This web ties the foot of an upright elbow hub, 115 mm across, to the two side cheeks of its bracket. From the hub's axis, the cheeks' inner faces lie 77 mm to each side and their front edges 57 mm to the rear. The forearm's bending moment reaches the web as up to 18 kN in its own plane, from any direction as the elbow turns. A sheet cover fits round it: its inner sides lie 66.5 mm from the axis, its nose 75.5 mm ahead, and its front corners are cut by 30 mm at 45 degrees. The cover is to be screwed to the web from the sides. One per machine makes 60 a year.

The load lies in the plate's own plane, so a flat plate is enough: laser-cut S355, 12 mm thick. Where it leaves the cheeks it is 133 mm wide, less 18 mm for the hub's hole, and 18 kN / (115 x 12) is 13 MPa. Sideways, the same force on a 57 mm lever bends it there to about 29 MPa.

A 115.4 mm hole takes the hub for welding. At the rear the plate widens to 154 mm and reaches 26 mm in between the cheeks, which gives each a weld along its inner face. Forward of them it follows the cover, touching the sides and staying 1 mm clear of the nose.

Four of the cover's six M5 screws go into the plate's edges, which is why it is 12 mm thick: 3.5 mm remain on each side of the thread. They sit 46 mm behind and 39 mm ahead of the hub's axis. Right beside the hub only 8.8 mm of plate is left, too little for an 11 mm thread. The threads are cut after welding.

The part in build123d (millimetres):

```python
"""Lower web. Its underside lies on z = 0; x runs forward, and the hub's axis stands at x = 145."""

import math
from functools import cache
from build123d import *

CHAMFER = 0.5
PITCH = {4: 0.7, 5: 0.8, 6: 1, 8: 1.25, 10: 1.5, 12: 1.75, 16: 2}
SOCKET, SOCKET_H = {3: 8, 4: 9, 6: 12, 12: 20}, 12  # push-in ports: outside diameter by tube, height
MAINS = 12  # polyamide tube 12 x 10, wherever the lift cylinder's air flows
ELBOW_DISC_D = 320
SHEET = 1.5
VALVES = {
    "Supply check": (72, 30, 30, 0, (MAINS, MAINS)),
    "Manifold": (122, 24, 20, 0, (6, 6, 6, 3, 3, 3)),
    "Signal manifold": (94, 16, 20, 0, (3, 3, 3, 3, 3, 3, 3)),
    "Pilot regulator": (64, 50, 50, 26, (3, 3)),
    "Shuttle valve": (80, 18, 20, 0, (3, 3, 3, 3)),
    "Flow amplifier": (124, 76, 60, 42, (MAINS, 3, MAINS, MAINS)),
    "Lowering valve": (96, 36, 30, 0, (MAINS, 3, 3)),
    "Sensing valve": (80, 38, 30, 14, (3, 3, 3, 3)),
    "Changeover valve": (80, 20, 30, 0, (3, 3, 3, 3, 3)),
    "Brake valve": (92, 26, 30, 0, (3, 6, 6, 6)),
    "Tilt valve": (110, 26, 30, 0, (3, 6, 6, 6, 3)),
    "Limit valve": (76, 34, 30, 10, (3, 3, 3, 3)),
    "Magnet valve": (104, 22, 30, 0, (3, 4, 6, 4, 3)),
    "Two-hand valve": (68, 30, 30, 0, (3, 3, 3)),
    "Pilot valve": (76, 20, 30, 0, (3, 3, 3, 3)),
    "Tilt regulator": (64, 28, 30, 12, (3, 3, 3)),
}
VALVE_END = 6  # from each end to a screw
PAD_IN = 31
CALIPER_SCREWS = [(-50, -22), (-50, 22)]
TAB_END = 38
GUIDE_D = 12
BRACKET_Y = 77
BRACKET_T = 12
BRACKET_FRONT = 88
ELBOW_X = 145
ELBOW_HUB_D = 115
WEB_REAR, COVER_Y, COVER_NOSE, COVER_CUT = 62, 68, 222, 30
COVER_SCREWS = (99, 184)
BOX_WALL = 3
BOX_VALVES = {"Manifold": [(0, 68)], "Signal manifold": [(72, 36)], "Limit valve": [(-66, 32)], "Tilt valve": [(-34, -10)],
              "Two-hand valve": [(62, -8)], "Magnet valve": [(-36, -52)], "Pilot valve": [(64, -50)], "Tilt regulator": [(0, -83)]}


def sin(a):
    return math.sin(math.radians(a))


def cos(a):
    return math.cos(math.radians(a))


def tan(a):
    return math.tan(math.radians(a))


def swung(point, angle):
    """A point of a link after the link has turned about its pivot."""
    return point[0] * cos(angle) - point[1] * sin(angle), point[0] * sin(angle) + point[1] * cos(angle)


def span(a, b):
    """Length and slope of the line from a to b."""
    return math.dist(a, b), math.degrees(math.atan2(b[1] - a[1], b[0] - a[0]))


Y = Vector(0, 1, 0)
DOWN = (Align.CENTER, Align.CENTER, Align.MAX)
CUT = Mode.SUBTRACT


def facing(x, y, z, way):
    """A place whose z points along way."""
    return Location(Plane((x, y, z), z_dir=way))


def outline(*corners, on=Plane.XY):
    """A face whose edge runs anticlockwise round points (x, y) and circles (x, y, r); a negative r is a hollow curve."""
    circles = [(Vector(c[0], c[1]), c[2] if len(c) > 2 else 0) for c in corners]
    pairs = list(zip(circles, circles[1:] + circles[:1]))
    normals = [span((a.X, a.Y), (b.X, b.Y))[1] - math.degrees(math.acos((p - q) / (b - a).length)) for (a, p), (b, q) in pairs]
    with BuildSketch(on) as face:
        with BuildLine():
            for k, ((a, p), (b, q)) in enumerate(pairs):
                here, ahead = normals[k], normals[(k + 1) % len(pairs)]
                Line(a + swung((p, 0), here), b + swung((q, 0), here))
                if q:
                    turn = (ahead - here) % 360 - 360 * (q < 0)
                    ThreePointArc(*[b + swung((q, 0), here + turn * f) for f in (0, 0.5, 1)])
        make_face()
    return face.sketch


def stepped(outside, bore=(), ease=CHAMFER):
    """Half section of a round piece from its steps (diameter, from z, to z), with chamfered edges; two diameters make a cone."""
    def run(items):
        return [(d / 2, z) for size, *ends in items for d, z in zip(size if isinstance(size, tuple) else (size, size), ends)]
    corners = run(outside) + run(bore or [(0, outside[0][1], outside[-1][2])])[::-1]
    corners = [Vector(p) for p in dict.fromkeys(corners)]
    points = []
    for before, here, after in zip(corners[-1:] + corners, corners, corners[1:] + corners[:1]):
        a, b = here - before, after - here
        size = min(ease, a.length / 3, b.length / 3)
        square = here.X > 0 and a.normalized().cross(b.normalized()).Z > 0.999
        points += [here - a.normalized() * size, here + b.normalized() * size] if square and ease else [here]
    with BuildSketch(Plane.XZ) as half:
        Polygon(*points, align=None)
    return half.sketch


@cache
def thread_hole(d, depth, pitch=None, drilled=None):
    """What a blind tapped hole takes away below z = 0: the thread, the tap's room and the drill's point."""
    pitch = pitch or PITCH[d]
    core, floor = round(d - pitch, 1), -(drilled or depth + round(2 * pitch))
    with BuildPart() as hole:
        revolve(stepped([((0, core), floor - core / 2 / tan(59), floor), (core, floor, -depth), (d, -depth, 0)], ease=0), Axis.Z)
    return hole.part


def drill(d, places, depth=None):
    """Plain holes in the piece that is being built, right through unless a depth is given."""
    with Locations(*places):
        if depth:
            Cylinder(d / 2, depth, align=DOWN, mode=CUT)
        else:
            Hole(d / 2)


def tap(d, depth, places, pitch=None, drilled=None):
    """Blind tapped holes in the piece that is being built."""
    with Locations(*places):
        add(thread_hole(d, depth, pitch, drilled), mode=CUT)


def web_corners():
    """Half of a web, from the nose to the cheek; it lies just inside the cover."""
    side, nose = COVER_Y - SHEET, COVER_NOSE - SHEET - 1
    return [(nose, side - COVER_CUT - 1), (nose - COVER_CUT - 1, side), (BRACKET_FRONT, side)]


def valve_ports(name):
    """Feet of a valve's ports, in a row between its screws; a knob moves the row to the far edge."""
    length, wide, high, knob, tubes = VALVES[name]
    pitch = (length - 4 * VALVE_END) / len(tubes)
    return [Pos((k - (len(tubes) - 1) / 2) * pitch, wide / 2 - SOCKET[max(tubes)] / 2 - 2 if knob else 0, high) for k in range(len(tubes))]


def ports(name, valves, floor, k=0):
    """The mouths of a valve that stands in an enclosure."""
    return [Pos(*valves[name][k], floor + SOCKET_H) * port for port in valve_ports(name)]


supply, run, limit, tilting, two_hand, gripping, unloading, capping = [ports(name, BOX_VALVES, BOX_WALL) for name in BOX_VALVES]
ear = False

near = web_corners()
far = [(x, -y) for x, y in near[::-1]]
out, side = -ELBOW_DISC_D / 2 + PAD_IN + TAB_END, COVER_Y - SHEET
if ear:
    far[1:1] = [(ELBOW_X - 34, -side), (ELBOW_X - 28, out + 6, 6), (ELBOW_X + 28, out + 6, 6), (ELBOW_X + 34, -side)]
with BuildPart() as web:
    extrude(outline(*near, (BRACKET_FRONT, BRACKET_Y), (WEB_REAR, BRACKET_Y), (WEB_REAR, -BRACKET_Y), (BRACKET_FRONT, -BRACKET_Y), *far), BRACKET_T)
    drill(ELBOW_HUB_D + 0.4, [(ELBOW_X, 0)])
    tap(5, 11, [facing(x, side, BRACKET_T / 2, Y) for x in COVER_SCREWS[ear:]] + [facing(x, -side, BRACKET_T / 2, -Y) for x in COVER_SCREWS[2 * ear:]])
    if ear:
        drill(GUIDE_D + 0.5, [(ELBOW_X + y, PAD_IN - ELBOW_DISC_D / 2 - x) for x, y in CALIPER_SCREWS])

result = web.part
```
